This piece closes the underside of a small IP67 servo below its motor and control board; 15,000 are needed a year. From the centre of its base, with z up and x toward the lead, it continues a 40 × 20 mm body with 1.3 mm corners up to a seam at z = 11, where the piece above lowers an oval spigot (radius 8.86 about x = ±10) by 1.2 mm, inside a silicone cord 0.55 mm wide and 0.9 mm high. Four M2 screws at x = ±17.8, y = ±7.8 clamp it upward; their heads are 4 mm wide and 1.6 mm high, sit on 2 × 0.5 mm O-rings and may stand 0.5 mm proud. A 16 mm motor at x = −10 reaches down to z = 2.5, its terminals to 1.5. The +x wall holds a rubber grommet, dropped in from the seam: neck 6.3 mm wide and 3 mm long, underside at z = 6.65, with a wider collar inside.

The case must be stiff, tight and thin-floored round a motor that almost fills it, so I mill it from 6061-T6 bar and anodise it. The floor is 1 mm, which leaves 0.5 mm under the terminals. The full hollow, of radius 8.8, stops at z = 2.1: the screw heads' recesses are 1.3 mm deep and reach under it, so 0.8 mm of metal remains. Only a narrower well, of radius 7.7, goes down to the floor.

At the seam a 0.7 mm rebate squeezes the 0.9 mm cord by 22 %. It leaves a lip of only 0.35 mm along the flanks, and 0.28 mm beside the screw holes, the thinnest wall here. The O-ring seats are 0.4 mm deep, a squeeze of 20 %. The end wall is 3 mm thick and flat inside for the grommet's collar; its notch, 5.8 mm wide from z = 6.9 up, presses the neck by 0.25 mm on both sides and below.

The part in build123d (millimetres):

```python
"""Bottom case."""

import math
from build123d import *

LENGTH, WIDTH, CORNER_R = 40, 20, 1.3
SEAM = 11
BEVEL = 0.5
SCREW_AT, RECESS_R, RECESS_DEPTH = (17.8, 7.8), 2.6, 1.3
CORNERS = [(i * SCREW_AT[0], j * SCREW_AT[1]) for i, j in ((1, 1), (-1, 1), (-1, -1), (1, -1))]
OUTPUT_X = 10
ROOM_R = 8.9
SPIGOT_H = 1.2
REBATE_R = 9.65
REBATE_DEPTH = 0.7
M16, M2, M3 = 1.6, 2, 3
CLEAR = {M16: 1.8, M2: 2.2, M3: 3.2}
SCREW_RING_SEAT = (3.2, 0.4)
FLOOR, LEDGE, HOLLOW_R, WELL_R, END_WALL = 1, 2.1, 8.8, 7.7, 3
NOTCH_W = 5.8
NOTCH_Z = 6.9
POCKET_R = 3.2
UP = (Align.CENTER, Align.CENTER, Align.MIN)


def level(z):
    return Plane.XY.offset(z)


def at_height(shape, z):
    return shape.edges().filter_by_position(Axis.Z, z - 0.001, z + 0.001)


def body_outline():
    with BuildSketch() as outline:
        RectangleRounded(LENGTH, WIDTH, CORNER_R)
    return outline.sketch


def oval(r):
    with BuildSketch() as outline:
        SlotCenterToCenter(2 * OUTPUT_X, 2 * r)
    return outline.sketch


def corner_recesses():
    with BuildSketch() as outline:
        with Locations(*[(x + math.copysign(RECESS_R / 2, x), y + math.copysign(RECESS_R / 2, y)) for x, y in CORNERS]):
            RectangleRounded(3 * RECESS_R, 3 * RECESS_R, RECESS_R)
    return outline.sketch


def bottom_room(r):
    """The bottom case's hollow, with a flat end for the grommet's collar."""
    with BuildSketch() as outline:
        add(oval(r))
        with Locations((LENGTH / 2 - END_WALL, 0)):
            Rectangle(LENGTH, WIDTH, align=(Align.MIN, Align.CENTER), mode=Mode.SUBTRACT)
        fillet(outline.vertices().group_by(Axis.X)[-1], POCKET_R)
    return outline.sketch


with BuildPart() as case:
    extrude(body_outline(), SEAM)
    chamfer(at_height(case, 0), BEVEL)
    extrude(corner_recesses(), RECESS_DEPTH, mode=Mode.SUBTRACT)
    for outline, floor in ((oval(REBATE_R), SEAM - REBATE_DEPTH), (oval(ROOM_R), SEAM - SPIGOT_H - 0.1), (bottom_room(HOLLOW_R), LEDGE), (bottom_room(WELL_R), FLOOR)):
        extrude(level(floor) * outline, SEAM, dir=(0, 0, 1), mode=Mode.SUBTRACT)
    with Locations((LENGTH / 2, 0, NOTCH_Z)):
        Box(2 * END_WALL + 1, NOTCH_W, SEAM, align=UP, mode=Mode.SUBTRACT)
    with Locations(*CORNERS):
        Cylinder(CLEAR[M2] / 2, SEAM, align=UP, mode=Mode.SUBTRACT)
        Cylinder(SCREW_RING_SEAT[0] / 2, RECESS_DEPTH + SCREW_RING_SEAT[1], align=UP, mode=Mode.SUBTRACT)

result = case.part
```
